A small 6 V motor drives a gear train through this pinion. Heights are from the pinion's lower end. The shaft is 1.5 mm, with a straight knurl of 1.58 over its last 2.2 mm, and turns at up to 15,500 rpm with 3.25 mN m at stall. The mating wheel is acetal with 50 teeth, module 0.3, pressure angle 20 degrees, profile shift -0.4, and already carries 0.08 mm of backlash. Its axis is 9.0 mm away and its teeth span 0.4 to 1.5 mm in height. We want 5 to 1. Around the pinion there is a round room 4.5 mm across and 2.8 high, open toward the wheel. Grease is present, and the air is at -20 to 60 C. It must never slip on the shaft. Yearly need: 100,000.

Five to one against 50 teeth means ten, and ten teeth at module 0.3 leave little metal round a 1.5 mm shaft. Unshifted, the root would be 2.25 mm across and the wall 0.38. Shifting the teeth out by 0.4 modules matches the wheel, nearly removes the undercut and brings the wall to 0.5 mm. The tips are then 3.84 mm across and clear the room.

The knurl stands 0.08 mm over the bore. Plastic this thin would creep under that strain and let go, so the pinion is brass C360, which also cuts freely. A blank is turned and drilled from rod, then hobbed on its bore so that the teeth run true to the shaft.

It is 2.2 mm long, twice the width in mesh, to use the whole knurl for grip. The tooth load is only 3.25 / 1.5 = 2.2 N.

The part in FreeCAD (millimetres):

```python
"""Motor pinion."""

import FreeCAD as App
import Part
from FreeCAD import Vector
from math import acos, asin, cos, degrees, hypot, pi, radians, sin, tan

MODULE = 0.3  # 0.3 is the finest hob for the brass pinion
PINION = 10
SHIFT = 0.4
ANGLE = 20
PINION_FILLET = 0.38
PINION_H = 2.2
MOTOR_SHAFT_D = 1.5


def involute(angle):
    return tan(angle) - angle


def polar(r, a):
    return Vector(r * cos(a), r * sin(a), 0)


def teeth(module, count, shift, angle, phase, tip, rounding):
    """An involute gear with a tooth centred on the angle phase (radians). Fillets run from the flanks into the root circle with no corner."""
    angle = radians(angle)
    pitch_r = module * count / 2
    base_r = pitch_r * cos(angle)
    root_r, tip_r = (pitch_r + module * (shift + height) for height in (-1.25, tip))
    thickness = module * (pi / 2 + 2 * shift * tan(angle))
    half_tooth = thickness / 2 / pitch_r + involute(angle)

    # A fillet meets the flank at foot_r: below the base circle, where the flank is radial, or else on the involute
    fillet_r = rounding * module
    centre_r = root_r + fillet_r
    spread = asin(fillet_r / centre_r)
    foot_r = centre_r * cos(spread)
    if foot_r > base_r:
        lean = acos(base_r / centre_r)
        spread, foot_r = fillet_r / base_r - involute(lean), hypot(base_r, base_r * tan(lean) - fillet_r)
    start_r = base_r if base_r > foot_r + 0.02 else foot_r

    def point(r, side):
        return polar(r, phase + side * (half_tooth - involute(acos(min(base_r / r, 1)))))

    def root(side, turned=0):
        return polar(root_r, phase + turned + side * (half_tooth + spread))

    def flank(side):
        """The edges of one side of the tooth, from the root circle to the tip."""
        foot = point(foot_r, side)
        centre = polar(centre_r, phase + side * (half_tooth + spread))
        toward = (foot - centre) + (root(side) - centre)
        middle = centre + toward * (fillet_r / toward.Length)
        edges = [Part.Arc(root(side), middle, foot).toShape()]
        if start_r > foot_r:
            edges.append(Part.LineSegment(foot, point(start_r, side)).toShape())
        curve = Part.BSplineCurve()
        curve.interpolate([point(start_r + share * (tip_r - start_r), side) for share in (0, 0.1, 0.3, 0.6, 1)])
        edges.append(curve.toShape())
        return edges

    tip_arc = Part.Arc(point(tip_r, -1), polar(tip_r, phase), point(tip_r, 1)).toShape()
    root_arc = Part.Arc(root(1), polar(root_r, phase + pi / count), root(-1, 2 * pi / count)).toShape()
    tooth = flank(-1) + [tip_arc] + flank(1)[::-1] + [root_arc]

    edges = [
        edge.rotated(Vector(0, 0, 0), Vector(0, 0, 1), degrees(2 * pi * i / count))
        for i in range(count)
        for edge in tooth
    ]
    return Part.Face(Part.Wire(edges))


pinion = teeth(MODULE, PINION, SHIFT, ANGLE, 0, 1, PINION_FILLET)
gear = pinion.extrude(Vector(0, 0, PINION_H))
gear = gear.cut(Part.makeCylinder(MOTOR_SHAFT_D / 2, PINION_H))

result = gear
Part.show(result)
```
